- Joins a robot's forearm tube to the casting at its end, so that the tube can be removed on site.
- Datum: floor of the casting's recess, z = 0. The recess is 70 mm across and 4.5 mm deep.
- In the floor: ten M3 threads on a 61 mm circle, every 30° except at 0° and 180°. At 0° a radial hole for an M2.5 screw enters at z = 2.25.
- Tube: 75 mm outside, starting at z = 9, with a 70 mm seat 20 mm deep.
- The 4.5 mm gap between casting and tube is the only access for tools. A rubber ring covers it later.
- Four wires pass through the middle and need 20 mm.
- Bending: 204 N·m peak.
- 6,000 a year.

The tube blocks any screw from behind, so the screws go into the casting first and the flange is hung on them. Ten keyholes, 6.8 mm at the wide end and 3.4 mm in the slot, pass the heads; an 11° twist seats them. A radial M2.5 screw then fixes the angle.

Behind the 4.5 mm plate a groove 3.6 mm wide lets in an open wrench. Its floor, 53.5 mm across, just clears the hexagon heads. This neck is the slimmest section: with the 44 mm bore, 204,000 / 8,160 = 25 MPa. The plate around it works harder. Its most loaded screw takes 204,000 × cos 30° / (4 × 30.5) = 1,450 N, 3.75 mm outside the neck. On a strip 14 mm wide and 4.5 mm thick that is 1,450 × 3.75 / 47.3 = 115 MPa, and 7075-T6 yields at about 500.

The washers bear only on the slot's edges, at about 160 MPa when each screw pulls 2.2 kN, so the material is 7075-T6.

A plug bonds into the full 20 mm of the tube's seat. It is hollowed to 62 mm to save weight. The part is turned from heavy tube, the keyholes are milled, and it is anodised.

CAD program (OpenSCAD, mm):

```openscad
// Forearm flange.

$fn = 192;
eps = 0.01;

PLATE_PLAY = 0.12;  // off a coupling plate in its milled recess
LEAD_IN = 0.4;
PITCH = 0.45;  // M2.5
CLEARANCE = 3.4;  // M3
COUPLING_STEP = 30;
COUPLING_ANGLES = [for (a = [0 : COUPLING_STEP : 359]) if (a % 180 != 0) a];  // ten screws; the locating screw takes the gap at 0

gap = 4.5;
// coupling
plate_d = 70;
plate = 4.5;
bolt_circle = 61;
keyhole = 6.8;
twist = 11;
lock_screw = 2.5;
// gear unit, size 14
spline_d = 50;

TRIM = gap;
WRENCH_GAP = 3.6;
PLUG_LENGTH = 20;
PLUG_BORE = 44;
PLUG_WALL = 4;

neck_d = spline_d + 3.5;
land = plate + WRENCH_GAP;
end = plate + TRIM + PLUG_LENGTH;
outside = plate_d - PLATE_PLAY;
hollow = plate_d - 2 * PLUG_WALL;

function polar(radius, degrees) = radius * [cos(degrees), sin(degrees)];

function thread_depth(d) = 2 * d + 1.5;

function tap_drill_depth(depth) = depth + 3 * PITCH;

module drilled(d, depth) {
    translate([0, 0, -depth])
        cylinder(d = d, h = depth + eps);
}

// A blind thread with its deeper core hole.
module tapped(d, depth) {
    drilled(d, depth);
    drilled(d - PITCH, tap_drill_depth(depth));
}

module slot_arc(radius, angle, width) {
    polygon(concat(
        [for (i = [0 : 12]) polar(radius + width / 2, angle * i / 12)],
        [for (i = [12 : -1 : 0]) polar(radius - width / 2, angle * i / 12)]
    ));
    for (a = [0, angle])
        rotate(a) translate([radius, 0]) circle(d = width);
}

// Ten keyholes in the plate, and the thread of the locating screw.
module keyholes() {
    translate([0, 0, -eps])
        linear_extrude(plate + 2 * eps)
            for (angle = COUPLING_ANGLES)
                rotate(angle) {
                    slot_arc(bolt_circle / 2, twist, CLEARANCE);
                    translate(polar(bolt_circle / 2, twist)) circle(d = keyhole);
                }
    lock_thread();
}

module lock_thread() {
    translate([plate_d / 2, 0, plate / 2])
        rotate([0, 90, 0])
            tapped(lock_screw, thread_depth(lock_screw));
}

module forearm_flange_section() {
    polygon([
        [PLUG_BORE / 2 + 0.5, 0],
        [outside / 2 - LEAD_IN, 0],
        [outside / 2, LEAD_IN],
        [outside / 2, plate],
        [neck_d / 2, plate],
        [neck_d / 2, land],
        [outside / 2, land],
        [outside / 2, end - 0.6],
        [outside / 2 - 0.6, end],
        [hollow / 2 + 0.5, end],
        [hollow / 2, end - 0.5],
        [hollow / 2, land + 5],
        [PLUG_BORE / 2, land + 5],
        [PLUG_BORE / 2, 0.5]
    ]);
}

difference() {
    rotate_extrude() forearm_flange_section();
    keyholes();
}
```
